Two formed wing skins, each 0.8 mm thick, meet edge to edge at the leading edge of an unmanned aircraft. Something inside has to join them along the inner half of the right panel.

- Run: from x = 292 to 669.9 mm off the centreline. A rib ends at x = 286, and the next joining piece begins at 670.
- Inner surface of the skins at x = 280, 570, 1060: leading edge y = 479, 587, 770; trailing edge 949, 959, 976. At 10, 40 and 75% of the chord, heights above the chord plane are 20/25/12, 14.5/18/8.5, 9.5/12/5.5, and depths below it 15/19/11, 11/13.5/8, 7/9/5.
- Each skin wants 12 mm of bonded overlap.
- Ribs start about 1 mm behind that overlap.
- Outdoors, with knocks from handling.
- 40 a year.

Butted together, the skins would have only their 0.8 mm edges to glue. A curved strip behind the joint gives each of them 12 mm, fifteen times as much.

The section is a U that follows the nose, 0.1 mm inside the skins for the bond and 1 mm thick. It changes all along the span as the wing tapers, and the leading edge is swept by 20°. That rules out an extrusion. At 40 a year a mould isn't worth its price either, so the strip is sintered from PA12, which is tough enough for knocks on the nose. It is built standing on its inner end.

Both legs stop at the 12 mm overlap, which leaves the ribs their room. There are no holes or clips: the strip is laid into the lower skin first, and the upper skin then closes over it.

The part in build123d (millimetres):

```python
"""Right inner strip."""

import math
from functools import cache
from build123d import *

UPPER, LOWER = 1, -1
GLUE = 0.1  # bond line
JOINT_X, TIP_X = 280, 1060
ROOT_FRONT, TIP_FRONT = 479, 770
POD_BACK, TIP_BACK = 949, 976
CHORD_STATIONS = (0.1, 0.4, 0.75)
POD_ROWS = [
    (0, 1, POD_BACK, 60, 93, 80, 20, 29, 22),
    (50, 22, POD_BACK, 56, 91, 77, 20, 29, 21.5),
    (100, 92, POD_BACK, 50, 87, 69, 19.5, 29, 20),
    (150, 212, POD_BACK, 42, 75, 53, 19, 28, 17),
    (190, 335, POD_BACK, 32, 54, 32, 17.5, 25, 14.5),
    (220, 420, POD_BACK, 24.5, 35, 18.5, 16, 22, 12.5),
    (250, 463, POD_BACK, 21, 26.5, 13, 15.5, 20, 11.5),
    (JOINT_X, ROOT_FRONT, POD_BACK, 20, 25, 12, 15, 19, 11),
]
KINK_X = 570
KINK = (KINK_X - JOINT_X) / (TIP_X - JOINT_X)
PANEL_ROWS = [
    POD_ROWS[-1],
    (KINK_X, ROOT_FRONT + KINK * (TIP_FRONT - ROOT_FRONT), POD_BACK + KINK * (TIP_BACK - POD_BACK), 14.5, 18, 8.5, 11, 13.5, 8),
    (TIP_X, TIP_FRONT, TIP_BACK, 9.5, 12, 5.5, 7, 9, 5),
]
REFLEX = 6.4
NOSE_LAP, NOSE_WALL = 12, 1  # strips inside the leading edges, on which both skins lap
PANEL_STRIP_X = (292, 670, 1048)
HINGE_Y = 878
HINGE_SWEEP = 6


def cos(degrees):
    return math.cos(math.radians(degrees))


def tan(degrees):
    return math.tan(math.radians(degrees))


def spaced(a, b, steps):
    return [a + (b - a) * k / steps for k in range(steps + 1)]


def fair(rows, first=None, last=None):
    """A batten through the rows, as a function of their first column; first and last are its end slopes."""
    n, columns = len(rows), range(1, len(rows[0]))
    step = [b[0] - a[0] for a, b in zip(rows, rows[1:])]
    rate = [[(b[c] - a[c]) / h for c in columns] for a, b, h in zip(rows, rows[1:], step)]
    slope = [first or rate[0], *rate[1:], last or rate[-1]]
    for _ in range(40):
        slope[0] = first or [(3 * r - m) / 2 for r, m in zip(rate[0], slope[1])]
        slope[-1] = last or [(3 * r - m) / 2 for r, m in zip(rate[-1], slope[-2])]
        for i in range(1, n - 1):
            g, h = step[i - 1], step[i]
            slope[i] = [(h * (3 * p - a) + g * (3 * q - b)) / (2 * (g + h)) for p, q, a, b in zip(rate[i - 1], rate[i], slope[i - 1], slope[i + 1])]

    def batten(x):
        k = max(i for i in range(n - 1) if rows[i][0] <= x or i == 0)
        h = step[k]
        t = (x - rows[k][0]) / h
        return [(1 + 2 * t) * (1 - t) ** 2 * a + t * (1 - t) ** 2 * h * p + t * t * (3 - 2 * t) * b + t * t * (t - 1) * h * q
                for a, b, p, q in zip(rows[k][1:], rows[k + 1][1:], slope[k], slope[k + 1])]

    batten.slope = slope
    return batten


panel_lines = fair(PANEL_ROWS)
pod_lines = fair(POD_ROWS, [0] * 8, [panel_lines.slope[0][0], 0, *panel_lines.slope[0][2:]])


@cache
def station(x):
    return (pod_lines if abs(x) <= JOINT_X else panel_lines)(abs(x))


def hinge_y(x, aft=0.0):
    return HINGE_Y + (x - KINK_X) * tan(HINGE_SWEEP) + aft / cos(HINGE_SWEEP)


def inside(x, t, side):
    """A point on the inside of a skin; t is the root of the chord fraction."""
    front, back, *ordinates = station(x)
    s = t * t
    fullness = sum(h / (math.sqrt(a) * (1 - a)) * math.prod((s - b) / (a - b) for b in CHORD_STATIONS if b != a)
                   for a, h in zip(CHORD_STATIONS, ordinates[:3] if side == UPPER else ordinates[3:]))
    y, hinge = front + s * (back - front), hinge_y(max(abs(x), JOINT_X))
    return Vector(x, y, side * (GLUE / 2 + t * (1 - s) * fullness) + REFLEX * max((y - hinge) / (back - hinge), 0) ** 3)


@cache
def normal(x, t, side):
    along = inside(x + 0.5, t, side) - inside(x - 0.5, t, side)
    return along.cross(inside(x, t + 0.001, side) - inside(x, t - 0.001, side)).normalized() * side


def skin_point(x, t, side, out=0.0):
    """The point of the section at x that lies so far outside the skin's inner face."""
    n = normal(x, t, side)
    return inside(x, t, side) + Vector(0, n.Y, n.Z) * (out / (n.Y ** 2 + n.Z ** 2))


def through(points):
    return Edge.make_spline(points, parameters=list(range(len(points))))


def stations(x0, x1):
    return spaced(x0, x1, max(round((x1 - x0) / (20 if x0 < JOINT_X - 20 else 130)), 3))


def lap_t(x, side):
    """Where a skin's lap on the leading edge strip ends."""
    front, back = station(x)[:2]
    aft, up = ((back - front) * normal(x, 0, side).Y) ** 2, (inside(x, 0.1, side).Z / 0.1) ** 2
    return math.sqrt((math.sqrt(up ** 2 + 4 * aft * NOSE_LAP ** 2) - up) / (2 * aft))


places = stations(PANEL_STRIP_X[0], PANEL_STRIP_X[1] - GLUE)

sections = []
for x in places:
    outer, inner = (through([*(skin_point(x, t, UPPER, out) for t in spaced(lap_t(x, UPPER), 0, 5)[:-1]), Vector(x, skin_point(x, 0, UPPER, out).Y, 0),
                             *(skin_point(x, t, LOWER, out) for t in spaced(0, lap_t(x, LOWER), 5)[1:])]) for out in (-GLUE, -GLUE - NOSE_WALL))
    sections.append(Wire([outer, Edge.make_line(outer @ 1, inner @ 1), inner, Edge.make_line(inner @ 0, outer @ 0)]))
with BuildPart() as part:
    add(Solid.make_loft(sections))

result = part.part
```
